Before each flight a 690 g battery, 54 mm wide and 28 mm high, is slid by hand into the bay of a drone. A rail on each side guides it. That makes 1,000 rails a year.

Datum: the middle of the rail's guiding face, on the floor plate. x runs along the pack's way, y away from the pack.

- The plate, 1.6 mm thick, has locating openings 2.1 mm wide at x = ±30, y = 1.15; one is round, the other a slot along x.
- It has 2.9 mm holes for M2.5 screws at x = ±45, y = 4.2.
- An electronics case stands at y = 3.75 and beyond, from x = −23 to 23.
- Connectors stand at y = 5.3 and beyond near x = ±70.
- Straps need the room beyond x = ±85.
- The pack may press sideways with 20 N.
- Its soft wrapping must not catch on entry.

What little room there is behind the guiding face decides the section. A wall 2.3 mm thick leaves 1.45 mm to the electronics case. Glass-filled nylon is stiff enough for that, and a moulded rail can have its bosses and pegs in one piece.

The wall is 18 mm high, so it guides the pack over more than half its height. It is 164 mm long and stops short of the straps. Over the last 10 mm at each end it flares out by 2 mm, so that the pack's corner finds its way in.

The bosses stand at x = ±45, clear of the case. Each takes a heat-set insert, with its screw coming from under the plate, and a gusset from the boss up the wall stiffens it against the 20 N. Two pegs, 2 mm across, set the rail straight. The rail is moulded standing, with 1° of draft.

The part in build123d (millimetres):

```python
"""Battery rail. y = 0 on the face that guides the pack; z = 0 on the lower plate."""

import math
from build123d import *

DRAFT = 1
INSERT_L = 4
ROOT_INSERT_D = 3.5
LEAD_IN = 0.3
PEG_D, PEG_H = 2, 1.4  # two pegs locate the rail in the floor plate
BOSS_D = 7.4
GUIDE_L, GUIDE_H, GUIDE_T, GUIDE_FLARE = 164, 18, 2.3, (10, 2)  # a rail on each side, flared at both ends
GUIDE_BOSS, GUIDE_BOSS_H, GUIDE_PEG_X = (45, 4.2), 7, 30
HUNG = (Align.CENTER, Align.CENTER, Align.MAX)


def lean(depth, angle=DRAFT):
    return depth * math.tan(math.radians(angle))


def insert_bore(d, depth):
    """The room for a heat-set insert, down from z = 0, with its lead-in."""
    with BuildPart() as bore:
        Cylinder(d / 2, depth, align=HUNG)
        Cone(d / 2, d / 2 + LEAD_IN, LEAD_IN, align=HUNG)
    return bore.part


def peg(length=PEG_D):
    """A locating peg with its lead-in, up from z = 0; a longer one is a key."""
    with BuildPart() as part:
        with BuildSketch(Plane.XY.offset(-LEAD_IN)):
            if length > PEG_D:
                SlotOverall(length, PEG_D)
            else:
                Circle(PEG_D / 2)
        extrude(amount=LEAD_IN + PEG_H)
        chamfer(part.edges().group_by(Axis.Z)[-1], LEAD_IN)
    return part.part


GUIDE_HOLES = [(side * GUIDE_BOSS[0], GUIDE_BOSS[1]) for side in (-1, 1)]
GUIDE_PEGS = [(side * GUIDE_PEG_X, GUIDE_T / 2) for side in (-1, 1)]


def rail_pins():
    with BuildPart() as pins:
        with Locations(*GUIDE_HOLES):
            add(insert_bore(ROOT_INSERT_D, INSERT_L + 1), rotation=(180, 0, 0))
    return pins.part


half, (run, flare), top = GUIDE_L / 2, GUIDE_FLARE, GUIDE_T - 2 * lean(GUIDE_H)
line = [(-half, flare), (run - half, 0), (half - run, 0), (half, flare)]
with BuildPart() as rail:
    with BuildSketch():
        Polygon(*line, *[(x, y + GUIDE_T) for x, y in reversed(line)], align=None)
    extrude(amount=GUIDE_H, taper=DRAFT)
    with BuildSketch(), Locations(*GUIDE_HOLES):
        Circle(BOSS_D / 2)
    extrude(amount=GUIDE_BOSS_H, taper=DRAFT)
    for x, y in GUIDE_HOLES:  # a gusset from each boss up the wall
        for z, reach in ((GUIDE_BOSS_H - 1, y + BOSS_D / 2 - 0.8), (GUIDE_H - 1, GUIDE_T)):
            with BuildSketch(Plane.XY.offset(z)), Locations((x, GUIDE_T / 2)):
                Rectangle(top + 2 * lean(GUIDE_H - z), reach - GUIDE_T / 2, align=(Align.CENTER, Align.MIN))
        loft(ruled=True)
    add(rail_pins(), mode=Mode.SUBTRACT)
    with Locations(*GUIDE_PEGS):
        add(peg(), rotation=(180, 0, 0))

result = rail.part
```
